- Purpose: a quarter turn by hand opens or frees the poppet that locks a prosthetic knee's damper.
- Datum: the valve block's back face, on the valve's axis; "up" is along the damper.
- Block: 9 mm seal bore to 3.7 mm deep; M8 x 0.75 thread to 9 mm; 6 mm bore, floor at 18.5 mm.
- At 14.5 mm deep, a 4 mm gallery leads up from the bore and a 2.5 mm throat leads down. The poppet's stem rises through the throat. Shut, its rounded tip (2 mm radius) ends 1.2 mm below the valve's axis.
- Open, the poppet must be held at least 0.8 mm down, against 103 N. Locked, it must be clear by at least 0.3 mm.
- Lever: 3 mm thick, 2.5 mm off the face, held by an M4 screw. With the lever open, its eye has straight sides 3.1 mm from the axis above and at both sides, and a 4.6 mm radius below. Seen from outside, it turns clockwise to lock.
- Oil at 210 bar; 200 pieces a year.

The valve only has to push; the poppet does the sealing. That allows a plain turned piece in stainless 303, with the eccentric and flats milled afterwards.

- **Eccentric.** A 3 mm pin stands 0.9 mm off the axis. With the lever open it lies low and holds the poppet 0.88 mm down; a quarter turn lifts it 0.39 mm clear.
- **Reach.** The pin runs from 12.5 to 17.9 mm deep, past both sides of the poppet's stem, so the thread's starting point doesn't matter. The thick guide ends at the gallery's wall and leaves the oil its way.
- **Strength.** 103 N acts 2 mm from the pin's root: 206 N mm / 2.65 mm³ = 78 MPa.
- **Seal and thread.** An O-ring sits in the 9 mm bore. Oil pushes out with 64 mm² x 21 MPa = 1.3 kN, about 35 MPa of shear in the thread.
- **Lever end.** Three flats, 3 mm from the axis, let the lever on only one way round. The end stops 0.2 mm below the lever's face, so the screw clamps the lever.

The part in build123d (millimetres):

```python
"""Lock valve, with the lever open. The origin is on the block's back face; z points out of the block, and x up along the damper."""

import math
from build123d import *

TAP_DRILL = {3: 2.5, 4: 3.3, 5: 4.2, 6: 5, 8: 6.8, 10: 8.5}
UP = (Align.CENTER, Align.CENTER, Align.MIN)


def sin(angle):
    return math.sin(math.radians(angle))


def cos(angle):
    return math.cos(math.radians(angle))


def tan(angle):
    return math.tan(math.radians(angle))


def outline(points, plane=Plane.XY):
    with BuildSketch(plane) as sketch:
        with BuildLine():
            for a, b in zip(points, points[1:] + points[:1]):
                if len(b) == 3:
                    RadiusArc(a[:2], b[:2], -b[2])
                elif math.dist(a[:2], b) > 1e-6:
                    Line(a[:2], b)
        make_face()
    return sketch.sketch


def half_section(outside, inside=()):
    """The section of a turned piece: outside and inside are (radius, z), both from the bottom up."""
    inside = list(inside) or [(0, outside[0][1]), (0, outside[-1][1])]
    return outline(list(outside) + backwards(inside), Plane.XZ)


def backwards(points):
    return [(*p[:2], -q[2]) if len(q) == 3 else p[:2] for p, q in zip(points[::-1], [()] + points[:0:-1])]


def groove(outer, root, z, width):
    return [(outer, z - width / 2), (root, z - width / 2), (root, z + width / 2), (outer, z + width / 2)]


def drilled(d, depth, thread=0, thread_depth=0):
    """The section of a blind hole down from z = 0, with its drill point and its thread."""
    mouth = [(thread / 2, 0), (thread / 2, -thread_depth), (d / 2, -thread_depth)] if thread else [(d / 2, 0)]
    return outline([(0, 0), *mouth, (d / 2, -depth), (0, -depth - d / 2 / tan(59))], Plane.XZ)


def tapped_hole(thread, depth, beyond=3):
    with BuildPart() as hole:
        revolve(drilled(TAP_DRILL[thread], depth + beyond, thread, depth), Axis.Z)
    return hole.part


BORE_LEAD = 0.4
BLOCK_BACK = -33  # this and GALLERY_X are measured from the damper's axis
GALLERY_X = -18.5
GALLERY_D = 4
SEAL_DEPTH = 3.7
SPOOL_SEAL_D = 9
SPOOL_THREAD = 8
SPOOL_PITCH = 0.75
SPOOL_THREAD_DEPTH = 9
VALVE_BORE_D = 6
LOCK_DEPTH = 18.5
LOCK_TURN = 90
ADJUSTER_TRAVEL = 0.5  # from the land in to the seal bore's floor, with the lever open


def adjuster_head(thread, pitch, seal_d, thread_from):
    """From the thread's start: thread, relief, and the land with its O-ring groove."""
    root, land = thread / 2 - 0.7 * pitch, seal_d / 2 - 0.025
    return [(root, -thread_from), (thread / 2, 0.7 * pitch - thread_from), (thread / 2, -SEAL_DEPTH - 0.8), (root, -SEAL_DEPTH - 0.8), (root, ADJUSTER_TRAVEL - SEAL_DEPTH),
            (land, ADJUSTER_TRAVEL - SEAL_DEPTH), *groove(land, seal_d / 2 - 0.8, ADJUSTER_SEAL_Z, 1.5)]


ADJUSTER_SEAL_Z = -1.9
SPOOL_HEAD = adjuster_head(SPOOL_THREAD, SPOOL_PITCH, SPOOL_SEAL_D, SPOOL_THREAD_DEPTH - 0.7)
LOCK_R = VALVE_BORE_D / 2 - 0.01
LEVER_Z = 2.5
LEVER_T = 3
LEVER_FLATS = 6
LOCK_FLAT_ANGLES = (-90, 0, 90)  # three flats, so that the lever fits only one way round to the eccentric
LOCK_SCREW_DEPTH, LOCK_TOP, LOCK_LAND_R = 8.5, LEVER_Z + LEVER_T - 0.2, SPOOL_HEAD[-1][0]
LOCK_TIP, LOCK_SHOULDER = 0.6 - LOCK_DEPTH, BLOCK_BACK - GALLERY_X + GALLERY_D / 2
LOCK_OUTSIDE = [(LOCK_R - BORE_LEAD, LOCK_SHOULDER), (LOCK_R, LOCK_SHOULDER + BORE_LEAD), (LOCK_R, SPOOL_HEAD[0][1]), *SPOOL_HEAD, (LOCK_LAND_R, LOCK_TOP - 0.3),
                (LOCK_LAND_R - 0.3, LOCK_TOP)]
ECCENTRIC_D, ECCENTRIC_THROW = 3, 0.9
ECCENTRIC_AT = (-ECCENTRIC_THROW * sin(LOCK_TURN / 2), ECCENTRIC_THROW * cos(LOCK_TURN / 2))

with BuildPart() as valve:
    revolve(half_section(LOCK_OUTSIDE), Axis.Z)
    with Locations((*ECCENTRIC_AT, LOCK_TIP)):
        Cylinder(ECCENTRIC_D / 2, LOCK_SHOULDER - LOCK_TIP, align=UP)
    with Locations([Rot(0, 0, angle) * Pos(LEVER_FLATS, 0, LEVER_Z) for angle in LOCK_FLAT_ANGLES]):
        Box(LEVER_FLATS, SPOOL_SEAL_D, LEVER_T, align=UP, mode=Mode.SUBTRACT)
    with Locations((0, 0, LOCK_TOP)):
        add(tapped_hole(4, LOCK_SCREW_DEPTH, 1.2), mode=Mode.SUBTRACT)

result = valve.part
```
